Please design the right upper arm of a toy miner, with a bulky armoured shoulder. It plugs by hand onto a swinging lever and carries a forearm that the child can reset. Datum: the shoulder axis at the lever's outer face. Axes: back, up, outward.

Lever: a hexagonal socket, 5.98 mm across flats and 4.9 mm deep, its corners rounded to 1 mm and one of them pointing back.

Forearm: its axis is 0.6 mm forward and 22.8 mm down, its inner face 8.8 mm outward. A split pin points inward from that face, 5.82 mm thick at its root and 5.66 mm at its barbs; these, 6.3 mm across, catch 7.6 mm in. Round the pin, two lugs stand 4 mm inward, at radii of 4.6 to 6.2 mm. With the forearm pointing forward, the gap between them runs from 9° to 162°, counted from back toward up. The lug below 9° has six notches 15° apart, from -22° to -97° and down to a radius of 5.6 mm. From 7.4 mm off the axis, the forearm's shank stands up to 2.6 mm inward of its inner face.

Travel: 21° above forward to 57° below. The forearm must hold a 4 g tool, its centre about 60 mm from the elbow, while walking. 100,000 a year.

The lugs leave a gap of 153° and the travel is 78°, so a fixed stop spanning 75° ends it both ways. It stands from 66° to 141° round the elbow.

The tool asks only 2.4 N mm, but walking jolts it. A spring finger, moulded on beside the elbow, therefore drops into the notches. ABS is springy enough for it and stiff enough for the arm.

The elbow's eye is 8.6 mm long, which leaves 0.2 mm to the forearm. Its hole is 5.6 mm where it guides the pin, whose split legs spring in by 0.06 mm, and 5.8 mm from there outward, to clear the thicker root. A 6.8 mm counterbore, 1.4 mm deep, gives the barbs a ledge with 0.2 mm of play.

At the shoulder a 6 mm hexagon peg, 4.5 mm long, carries the swing. Its sharp corners bite 0.17 mm into the socket's round ones, which keeps the arm on. The armour is a hollow dome, 28 mm across with a 1.6 mm wall (1 mm in its sunk field), ribbed back to the peg. Two struts run down to the elbow, and a hoop arches over the dome. All of it opens sideways, so two mould plates suffice.

The model, in FreeCAD:

```python
"""Right upper arm. X points back and Y up. The left arm is drawn with Z outward and then mirrored, so on this one outward is -Z."""

import math
import FreeCAD as App
import Part
from FreeCAD import Vector

DRAFT = 1
LONG_DRAFT = 0.6  # on bores and long thin walls
LEAD_ANGLE = 18
LAND = 2.9  # the straight length by which a peg and its socket grip
BARB = 0.35
SQUARE_L = 4.5
ARM_AF = 6
PAD, PAD_R, PAD_H, PAD_WALL = (6.3, 2.3), 14, 13, 1.6  # from the shoulder
HOOP, HOOP_UNDER = (18.2, 19.9, 24, 116), 0.8  # the hoop over the pad: radii and angles
ELBOW, EYE_L, EYE_D = (-0.6, -22.8), 8.6, 8.8
ELBOW_D = 5.6
ELBOW_SINK = 1.4
ELBOW_STOP = (66, 141)
NOTCH_R = 5.6
CLICK_AT = -35
CLICK_L = 10.7


def polar(radius, angle, centre=(0, 0)):
    return (centre[0] + radius * math.cos(math.radians(angle)), centre[1] + radius * math.sin(math.radians(angle)))


def turned(point, angle, centre=(0, 0)):
    """A point given in a frame that lies at centre and is turned by angle."""
    return polar(point[1], angle + 90, polar(point[0], angle, centre))


def outline(corners, z, inset=0):
    """A closed outline through (x, y), or (x, y, radius) where the corner is rounded, moved inward by inset.
    Each corner comes as one point, or as three points of its arc."""
    area = sum(a[0] * b[1] - a[1] * b[0] for a, b in zip(corners, corners[1:] + corners[:1]))
    if area < 0:
        corners = corners[::-1]
    bends = []
    for before, corner, after in zip(corners[-1:] + corners[:-1], corners, corners[1:] + corners[:1]):
        u = Vector(corner[0] - before[0], corner[1] - before[1], 0).normalize()
        v = Vector(after[0] - corner[0], after[1] - corner[1], 0).normalize()
        normals = Vector(-u.y - v.y, u.x + v.x, 0)
        point = Vector(corner[0], corner[1], z) + normals * (inset / (1 + u.dot(v)))
        if len(corner) == 3:
            # An outer corner gets sharper as it moves inward, an inner one blunter
            radius = corner[2] - math.copysign(inset, u.cross(v).z)
            half = u.getAngle(v) / 2
            reach = radius * math.tan(half)
            middle = point + (v - u).normalize() * (radius / math.cos(half) - radius)
            bends.append([point - u * reach, middle, point + v * reach])
        else:
            bends.append([point])
    return bends


def walled(sections):
    """The solid through a row of outlines, with flat walls and conical corners."""
    faces = []
    for section in (sections[0], sections[-1]):
        edges = []
        for bend, following in zip(section, section[1:] + section[:1]):
            if len(bend) == 3:
                edges.append(Part.Arc(*bend).toShape())
            edges.append(Part.makeLine(bend[-1], following[0]))
        faces.append(Part.Face(Part.Wire(edges)))
    for near, far in zip(sections, sections[1:]):
        for k, bend in enumerate(near):
            start = near[k - 1][-1]
            faces.append(Part.Face(Part.makePolygon([start, bend[0], far[k][0], far[k - 1][-1], start])))
            if len(bend) == 3:
                arc = Part.Arc(*bend).toShape()
                angle = math.degrees(arc.LastParameter - arc.FirstParameter)
                faces.append(Part.makeLine(bend[0], far[k][0]).revolve(arc.Curve.Center, arc.Curve.Axis, angle))
    return Part.makeSolid(Part.makeShell(faces))


def drafted(corners, start, end, taper=DRAFT, bevel=0):
    """The outline extruded from Z = start to end, narrowing as it goes; its far edge may be bevelled."""
    way = 1 if end > start else -1
    height = abs(end - start)
    slope = math.tan(math.radians(taper))
    sections = [(0, 0), (height, height * slope)]
    if bevel:
        side = height - bevel * math.cos(math.radians(taper))
        sections = [(0, 0), (side, side * slope), (height, height * slope + bevel)]
    return walled([outline(corners, start + way * h, inset) for h, inset in sections])


def disc(d, start, end, at=(0, 0), taper=DRAFT):
    """A round pad or pocket from Z = start to end, narrowing as it goes."""
    height = abs(end - start)
    near, far = d / 2, d / 2 - height * math.tan(math.radians(taper))
    if end < start:
        near, far = far, near
    return Part.makeCone(near, far, height, Vector(at[0], at[1], min(start, end)))


def hexagon(across_flats):
    return [polar(across_flats / math.sqrt(3), 60 * k) for k in range(6)]


def panel(width, height, at=(0, 0), turn=0):
    return [turned((a * width / 2, b * height / 2), turn, at) for a, b in ((1, 1), (-1, 1), (-1, -1), (1, -1))]


def strip(a, b, width):
    return panel(math.dist(a, b), width, ((a[0] + b[0]) / 2, (a[1] + b[1]) / 2), turn=math.degrees(math.atan2(b[1] - a[1], b[0] - a[0])))


def link(a, a_d, b, b_d, z):
    """Two circles and the tangents between them."""
    way = math.degrees(math.atan2(b[1] - a[1], b[0] - a[0]))
    spread = math.degrees(math.acos((a_d - b_d) / 2 / math.dist(a, b)))
    first = [Vector(*polar(a_d / 2, way + t, a), z) for t in (spread, 180, -spread)]
    second = [Vector(*polar(b_d / 2, way + t, b), z) for t in (-spread, 0, spread)]
    return [first, second]


def sector(inner, outer, start, end, at, bottom, top):
    """Part of a ring."""
    ring = disc(2 * outer, bottom, top, at).cut(disc(2 * inner, bottom, top, at, taper=-DRAFT))
    wedge = drafted([at, polar(3 * outer, start, at), polar(3 * outer, end, at)], bottom, top)
    return ring.common(wedge)


def bore(d, narrow, wide, at=(0, 0)):
    """A running hole that opens from its size at one end."""
    return disc(d, narrow, wide, at, taper=-LONG_DRAFT)


def peg(corners, root, tip):
    land = root + math.copysign(LAND, tip - root)
    return [drafted(corners, root, land, taper=0), drafted(corners, land, tip, taper=LEAD_ANGLE)]


def pad_dome(inset, floor=0):
    """The shoulder pad's skin, moved inward by inset."""
    r, top = PAD_R - inset, PAD_H - inset
    rounding = 1.8 - inset / 2
    bow = (r - 0.25) ** 2 / 4.6 + 1.15
    base, foot = Vector(0, 0, floor), Vector(r, 0, floor)
    rim, crown = Vector(r - 0.25, 0, top - 2.3), Vector(0, 0, top)
    bow_centre = Vector(0, 0, top - bow)
    # The rounding touches the side wall and the crown
    up = (rim - foot).normalize()
    inward = Vector(-up.z, 0, up.x)
    offset = rim + inward * rounding - bow_centre
    along = offset.dot(up)
    climb = math.sqrt(along ** 2 - offset.dot(offset) + (bow - rounding) ** 2) - along
    centre = bow_centre + offset + up * climb
    low = centre - inward * rounding
    high = bow_centre + (centre - bow_centre).normalize() * bow
    low_middle = centre + (low + high - centre * 2).normalize() * rounding
    high_middle = bow_centre + (high + crown - bow_centre * 2).normalize() * bow
    section = Part.Wire([
        Part.makeLine(crown, base),
        Part.makeLine(base, foot),
        Part.makeLine(foot, low),
        Part.Arc(low, low_middle, high).toShape(),
        Part.Arc(high, high_middle, crown).toShape(),
    ])
    dome = Part.Face(section).revolve(Vector(0, 0, 0), Vector(0, 0, 1), 360)
    dome.Placement = App.Placement(Vector(PAD[0], PAD[1], 0), App.Rotation(Vector(0, 0, 1), -40))
    return dome


def hoop_slope(lift):
    """All that lies under the hoop, which climbs outward toward its rear end."""
    side = [(-20, -1 + lift), (PAD[0], lift), (PAD[0] + 19, 5 + lift), (40, 5 + lift), (40, -20), (-20, -20)]
    points = [Vector(x, -100, z) for x, z in side]
    return Part.Face(Part.makePolygon(points + points[:1])).extrude(Vector(0, 200, 0))


def make_left_upper_arm():
    pieces = []
    for k in range(5):
        a = 181 - 13.5 * k
        pieces.append(drafted(strip(polar(16, a, PAD), polar(9.6, a - 6 + 3 * k, PAD), 1.4), 0, PAD_H).common(pad_dome(-1.1)))
    pieces.append(drafted([(0.6, 2), (2.6, -1.4), (1.4, -7.4), (-0.4, -6.6), (-0.2, -1), (-1.4, -0.6)], 8, 15).common(pad_dome(-0.5)))
    # Struts down to the elbow, the rear one with a tread
    pieces.append(drafted([(-7.2, -1), (-10, -14), (-3, -21), (-1, -19.3), (-7, -13.2), (-4.6, -4)], 0, 5.6, bevel=0.6))
    pieces.append(drafted(strip((10.6, -8.6), (1.2, -21.2), 4), 0, 4.4, bevel=0.5))
    for k in range(3):
        pieces.append(drafted(panel(3.6, 3.4, turned((4.4 * k, 0), -127, (12.4, -11.4)), -127), 0, 6, bevel=0.5))
    pieces.append(disc(EYE_D, 0, EYE_L, ELBOW))
    # The spring finger that holds the forearm in its notches
    finger = [(4.6, CLICK_L + 3.4), (4.6, CLICK_L), (6.9, CLICK_L, 0.5), (6.5, 1), (NOTCH_R - 0.1, 0, 0.3), (6.5, -1), (7.9, -1, 0.4), (8.3, CLICK_L + 1.6), (6.6, CLICK_L + 3.4)]
    pieces.append(drafted([(*turned(c[:2], CLICK_AT, ELBOW), *c[2:]) for c in finger], 0, EYE_L - 0.2, taper=LONG_DRAFT))
    # Hoop on its post
    pieces.append(sector(*HOOP, PAD, -1, 10).common(hoop_slope(4.4).cut(hoop_slope(HOOP_UNDER))))
    pieces.append(drafted(strip(polar(13, 94, PAD), polar(19, 94, PAD), 2.6), 0, 4))
    arm = pad_dome(0).fuse(pieces).removeSplitter()
    arm = arm.cut(pad_dome(PAD_WALL, -1))

    # Sunk field with two bosses, and the slot under it
    narrowing = 2 * 7 * math.tan(math.radians(DRAFT))
    field = walled([
        link((10.6, 4.6), 12, (0.6, 8), 9.6, 15),
        link((10.6, 4.6), 12 - narrowing, (0.6, 8), 9.6 - narrowing, 8),
    ])
    arm = arm.cut(field.cut(pad_dome(0.6)))
    for at in ((11.2, 5.4), (3.4, 8.2)):
        boss = disc(6.1, PAD_H - 4, PAD_H + 1, at)
        boss = boss.makeFillet(0.7, [e for e in boss.Edges if e.CenterOfMass.z > PAD_H + 0.9])
        arm = arm.fuse(boss.cut(pad_dome(PAD_WALL, -1))).removeSplitter()
        arm = arm.cut(disc(2.8, PAD_H + 1, PAD_H - 4, at))
    arm = arm.cut(drafted([(11.4, -2.8), (4.2, -0.4), (2.8, -8.6), (4.6, -8.8)], PAD_H + 1, PAD_H - 6))

    # Column, ribs and hexagon peg for the shoulder lever
    pieces = [disc(7.7, PAD_H, 0).common(pad_dome(1))]
    for end in ((-7.4, 0.6), (17.5, 8.6), (-1.2, -8.6)):
        pieces.append(drafted(strip((0, 0), end, 1.3), PAD_H, 0, taper=LONG_DRAFT).common(pad_dome(1)))
    pieces += peg(hexagon(ARM_AF), 0, -SQUARE_L)
    arm = arm.fuse(pieces).removeSplitter()
    arm = arm.cut(disc(3, -SQUARE_L, PAD_H - 4, taper=LONG_DRAFT))

    # Eye: counterbore for the barbs, and the stop of the forearm
    arm = arm.cut(bore(ELBOW_D, ELBOW_SINK, ELBOW_SINK + LAND, ELBOW))
    arm = arm.cut(bore(ELBOW_D + 0.2, ELBOW_SINK + LAND, EYE_L, ELBOW))
    arm = arm.cut(disc(ELBOW_D + 2 * BARB + 0.5, 0, ELBOW_SINK, ELBOW))
    return arm.fuse(sector(3.8, 6.2, *ELBOW_STOP, ELBOW, 0, EYE_L - 0.2)).removeSplitter()


def make_right_upper_arm():
    return make_left_upper_arm().mirror(Vector(0, 0, 0), Vector(0, 0, 1))


result = make_right_upper_arm()
Part.show(result)
```
